- Four studs stand on the rear face of a circuit breaker's 3 mm steel front plate. They serve a sprung locking rod, 8 in diameter, that lies across the breaker.
- Datum: the plate's rear face. The rod's axis is 29 behind it.
- Two studs each anchor the upper loop of a tension spring. The loop is of 0.9 wire, 9.2 inside, and pulls downward in the rod's plane with up to 7 N. It must not walk off when the breaker slams.
- The other two stop the rod after it has risen 12, with at most 4 N on each. Their height on the plate can be set to suit the stud.
- Nothing may reach further than 45 behind the plate, where the breaker's case begins.
- Dry, indoors, up to 40 °C.
- 2000 a year.

One stud does both jobs, as anchor and as stop, because both act 29 behind the plate.

It is turned from mild steel bar, which welds readily to the plate, and is zinc plated together with it. Strength decides nothing: 7 N x 29 mm is only 0.2 N m.

- **Foot:** 11 across and 2 thick for the stud weld, then a cone down to an 8 mm shank.
- **Tip:** stepped down to 6, so a loop 9.2 inside slips on easily.
- **Groove:** 2 wide with a 4.5 root, centred at 29. It holds the 0.9 wire in the rod's plane, so the spring pulls straight. On a stop stud the rod comes to rest across the groove's two edges.
- **Length:** 33. That leaves 3 mm behind the groove to keep the loop on, and 12 mm free to the case.

The part in build123d (millimetres):

```python
"""Interlock stud."""

import math
from build123d import *

LOCK_AT = (68, 264)
PLATE_Y = 36
PLATE_T = 3
PIN = 6
GROOVE_D = 4.5
GROOVE_W = 2


def outline(*corners):
    """A polygon; a third number rounds that corner."""
    stations = []
    for k, corner in enumerate(corners):
        here = Vector(*corner[:2])
        if len(corner) == 2:
            stations.append([here])
            continue
        a, b = ((Vector(*corners[n % len(corners)][:2]) - here).normalized() for n in (k - 1, k + 1))
        half, r = math.radians(a.get_angle(b)) / 2, corner[2]
        stations.append([here + a * (r / math.tan(half)), here + (a + b).normalized() * (r / math.sin(half) - r), here + b * (r / math.tan(half))])
    edges = []
    for this, following in zip(stations, stations[1:] + stations[:1]):
        if len(this) == 3:
            edges.append(Edge.make_three_point_arc(*this))
        if (this[-1] - following[0]).length > 1e-6:
            edges.append(Edge.make_line(this[-1], following[0]))
    face = Face(Wire(edges))
    return face if face.normal_at().Z > 0 else outline(*corners[::-1])


def lathe(*profile):
    """Revolves a profile of (diameter, z) about z."""
    revolve(Plane.XZ * outline(*[(p[0] / 2, *p[1:]) for p in profile]), Axis.Z)


def groove(d, root, z, width):
    """The corners of a groove in a turned profile."""
    return (d, z), (root, z), (root, z + width), (d, z + width)


hook = LOCK_AT[0] - PLATE_Y - PLATE_T
with BuildPart() as stud:
    lathe((0, 0), (11, 0), (11, 2), (8, 3.5), (8, hook - 8), (PIN, hook - 6), *groove(PIN, GROOVE_D, hook - GROOVE_W / 2, GROOVE_W), (PIN, hook + 3.5), (PIN - 1, hook + 4), (0, hook + 4))

result = stud.part
```
